Datum: the wrist's pitch axis; "down" is towards the hand.
- Purpose: swings a small servo, which rolls the hand, ±90 degrees about the pitch axis.
- Left: the pitch servo's horn, face at 26.5 mm, with six M3 and two 4 mm dowels on a 22 mm circle. The dowels are set in the cheek with retaining compound, which fills their 0.1 mm of play.
- Right: a flanged bearing of 16 mm outside diameter, its flange's outer face at 26.5 mm.
- Down: the roll servo's back, 34 mm from the axis, with M2.5 threads at ±8 mm across and ±6 mm fore and aft.
- The pitch servo with its clamp and screw heads reaches 23.7 mm to front and rear of the axis, and must be passed at both ends of the swing.
- Torque: 2.2 N m held, 6 N m peak.
- Used indoors, under a cloth sleeve.
- 1 a year.

Held on one side only, the hand would load the servo's output shaft in bending. A fork shares it with the bearing on the far side. Two bends in 3 mm 5052 sheet make that fork for the price of a bracket.

Inside, the cheeks are 53 mm apart. The left one takes the horn's screws and dowels; the right one has a reamed bearing seat. At peak torque each dowel carries 6 / 0.022 = 273 N, or 23 MPa in the sheet. The web bears more: only the left cheek is driven, so the torque twists the web on its way to the roll servo, with 3 x 6000 / (36 x 3²) = 56 MPa of shear. 5052-H32 yields in shear at about 110 MPa, so 3 mm is enough, with a factor of nearly 2 at peak torque.

The web's inner face is 31 mm from the axis. At 90 degrees it passes the clamp's screw heads with 7 mm to spare, less the heads of its own four M2.5 screws. The web is 36 mm wide, enough for the roll servo's screw pattern, and the cheeks end in a 16 mm radius round the axis. Holes that seat a dowel or the bearing are masked when it is coated black.

The model, in build123d:

```python
"""Wrist yoke."""

import math
from build123d import *

UP = (0, 0, 1)
DOWN = (0, 0, -1)
LEFT = (1, 0, 0)
FORE = (0, -1, 0)
AFT = (0, 1, 0)
SIDES = (-1, 1)
CUT, KEEP = Mode.SUBTRACT, Mode.INTERSECT


def seats(way, points, along=None):
    """Places for screw heads or holes, z pointing out of the work; along: their x axis."""
    return [Location(Plane(p, x_dir=along, z_dir=way)) for p in points]


def circle_of(d, count, z, start=45):
    return [(d / 2 * math.cos(a), d / 2 * math.sin(a), z) for a in (math.radians(start + 360 * k / count) for k in range(count))]


def within(frame, places):
    return [frame * at for at in places]


PLATE = 3
COVER = 5
CLEAR = {2: 2.2, 2.5: 2.9, 3: 3.4, 4: 4.5, 5: 5.5, 6: 6.6, 10: 10.5}
PRESS_FIT = 0.01
BIG_HORN = 26.5
BIG_PCD = 22
HORN_HOLES = [p for k, p in enumerate(circle_of(BIG_PCD, 8, 0, 0)) if k % 4]
DOWEL_D = 4
HORN_DOWELS = circle_of(BIG_PCD, 2, 0, 0)
DOWEL_SEAT = DOWEL_D + 0.1
SMALL_H = 34
SMALL_BACK_HOLES = [(u, v, -SMALL_H) for u in (-6, 6) for v in (-8, 8)]
IDLER_SEAT = 16 - PRESS_FIT


def on_horn(points, z):
    return seats(UP, [(u, v, z) for u, v, _ in points])


YOKE_R = 16
WRIST_WEB = 34
ROLL_SERVO = Location(Plane((0, 0, -WRIST_WEB - SMALL_H), x_dir=FORE, z_dir=DOWN))
ROLL_SCREWS = within(ROLL_SERVO, seats(DOWN, [(u, v, w - PLATE) for u, v, w in SMALL_BACK_HOLES]))


def across(axis, at):
    """The sketch plane square to an axis: (y, z) for x, (x, z) for y, (x, y) for z."""
    return {"x": Plane.YZ.offset(at), "y": Plane.XZ.offset(-at), "z": Plane.XY.offset(at)}[axis]


def outline(points, plane=Plane.XY):
    """A sketch through corners (u, v) or (u, v, radius)."""
    with BuildSketch(plane) as sketch:
        Polygon(*[p[:2] for p in points], align=None)
        for u, v, radius in (p for p in points if len(p) > 2):
            fillet(sketch.vertices().sort_by_distance((u, v, 0))[0], radius)
    return sketch.sketch


def prism(points, axis, start, end, mode=Mode.ADD):
    """Extrudes an outline along an axis."""
    return extrude(outline(points, across(axis, min(start, end))), abs(end - start), dir={"x": LEFT, "y": AFT, "z": UP}[axis], mode=mode)


def whole(half):
    """An outline from its half at positive u."""
    return [*half, *[(-p[0], *p[1:]) for p in reversed(half) if p[0]]]


def rounds(places, d, start, end, mode=Mode.ADD):
    """Cylinders on the z axes of places."""
    with Locations(*[at * Pos(0, 0, (start + end) / 2) for at in places]):
        Cylinder(d / 2, abs(end - start), mode=mode)


def holes(places, d, depth, above=0):
    rounds(places, d, above, -depth, CUT)


def bend_radius(t):
    return {PLATE: 4, COVER: 6.5}.get(t, t)


def folded(path, t):
    """Section of a sheet that lies to the left of a path."""
    r = bend_radius(t)
    ways = [(Vector(*b) - Vector(*a)).normalized() for a, b in zip(path, path[1:])]
    near, far = [], []
    for p, a, b in zip(path, [ways[0], *ways], [*ways, ways[-1]]):
        shift = Vector(-a.Y - b.Y, a.X + b.X) * (t / (1 + a.dot(b)))
        turn = a.cross(b).Z
        radii = ((), ()) if abs(turn) < 1e-6 else ((r + t,), (r,)) if turn > 0 else ((r,), (r + t,))
        near.append((*p, *radii[0]))
        far.append((p[0] + shift.X, p[1] + shift.Y, *radii[1]))
    return near + far[::-1]


def yoke(right, left, web, half, t=PLATE, driven=(1,)):
    """A bent fork along -z from its joint, between two inner faces: cheeks round the joint that run to a web of the given half width. A cheek that isn't driven seats the idler."""
    flanks_, shoulder = (right - t, left + t), web - t - bend_radius(t) - 2
    with BuildPart() as fork:
        prism(folded([(flanks_[0], YOKE_R), (flanks_[0], -web), (flanks_[1], -web), (flanks_[1], YOKE_R)], t), "y", -max(half, YOKE_R), max(half, YOKE_R))
        with BuildSketch(Plane.YZ):
            reach = math.atan2(-shoulder, half) + math.acos(YOKE_R / math.hypot(half, shoulder))
            tangent = (YOKE_R * math.cos(reach), YOKE_R * math.sin(reach))
            Circle(YOKE_R)
            Polygon(*whole([(half, -web), (half, -shoulder), tangent]), align=None)
        extrude(amount=flanks_[1], both=True, mode=KEEP)
        for s, x in zip(SIDES, flanks_):
            face = Location(Plane((x, 0, 0), x_dir=UP, z_dir=(s, 0, 0)))
            if s in driven:
                holes(within(face, on_horn(HORN_HOLES, 0)), CLEAR[3], t)
                holes(within(face, on_horn(HORN_DOWELS, 0)), DOWEL_SEAT, t)
            else:
                holes([face], IDLER_SEAT, t)
    return fork.part


with BuildPart() as fork:
    add(yoke(-BIG_HORN, BIG_HORN, WRIST_WEB, 18))
    holes(ROLL_SCREWS, CLEAR[2.5], PLATE)

result = fork.part
```
